The cradle of a remote camera head hangs between two hubs, and at each hub a piece must join the turning output to a flat link. The output is 54 across, stands 3 proud of the fixed hub and has twelve M3 threads 6.5 deep on a 40 circle; the link's flat face lies 8 from the output's face and has four M6 clearance holes on a 44 square, and a 3.5 mm lead passes on the axis. The joint carries 24 N m, 54 N m at peak, and half of 37 kg; the hub is 100 across, and 160 pieces are needed a year.

The piece is round and must run true, so it is turned from 6061. Its diameter of 98 sits just inside the hub's outline.

It is 10 thick: 8 spans from output to link, and a recess 2 deep and 54.04 across centres it on the output. That leaves 1 mm between the flange and the fixed hub.

Twelve M3 screws carry the torque by friction. At 54 N m and 20 radius they must hold 2.7 kN. With about 2 kN of clamp each and a friction coefficient of 0.15, they hold 12 × 2 × 0.15 = 3.6 kN.

The link lies flat over their heads, so these are sunk 3.2. An M3 × 10 then enters the output by 5.2. The four M6 threads lie at radius 31, just outside the recess, and go right through. A 14 bore passes the lead, and the piece is anodised red.

The part in CadQuery (millimetres):

```python
"""Tilt flange. The link's face is at z = 0, the output's face at z = 8, and the recess opens upward."""

import cadquery as cq

CLEAR = {3: 3.4, 4: 4.5, 5: 5.5, 6: 6.6, 8: 9, 10: 11}
COUNTERBORE = {3: 6.2, 4: 8.2, 5: 9.5, 6: 11}
EDGE = 0.5  # lead-in on turned edges
OUTPUT_D = 54
FLANGE_D = 98
FLANGE_T = 10

# turned body with its bore and recess
flange = (
    cq.Workplane("XY")
    .circle(FLANGE_D / 2)
    .circle(14 / 2)
    .extrude(FLANGE_T)
    .cut(cq.Workplane("XY", origin=(0, 0, FLANGE_T - 2)).circle((OUTPUT_D + 0.04) / 2).extrude(2))
)

# bore, rim and recess mouth
flange = flange.edges("%CIRCLE").edges(cq.selectors.RadiusNthSelector(0)).chamfer(EDGE)
flange = flange.edges("%CIRCLE").edges(cq.selectors.RadiusNthSelector(-1)).chamfer(EDGE)
flange = flange.faces(">Z").edges(cq.selectors.RadiusNthSelector(0)).chamfer(EDGE)

# output screws, heads sunk in the link's face
flange = (
    flange.faces("<Z")
    .workplane(origin=(0, 0, 0))
    .polarArray(40 / 2, 0, 360, 12)
    .cboreHole(CLEAR[3], COUNTERBORE[3], 3.2)
)

# link holes
flange = flange.faces("<Z").workplane(origin=(0, 0, 0)).rarray(44, 44, 2, 2).hole(6)

result = flange
```
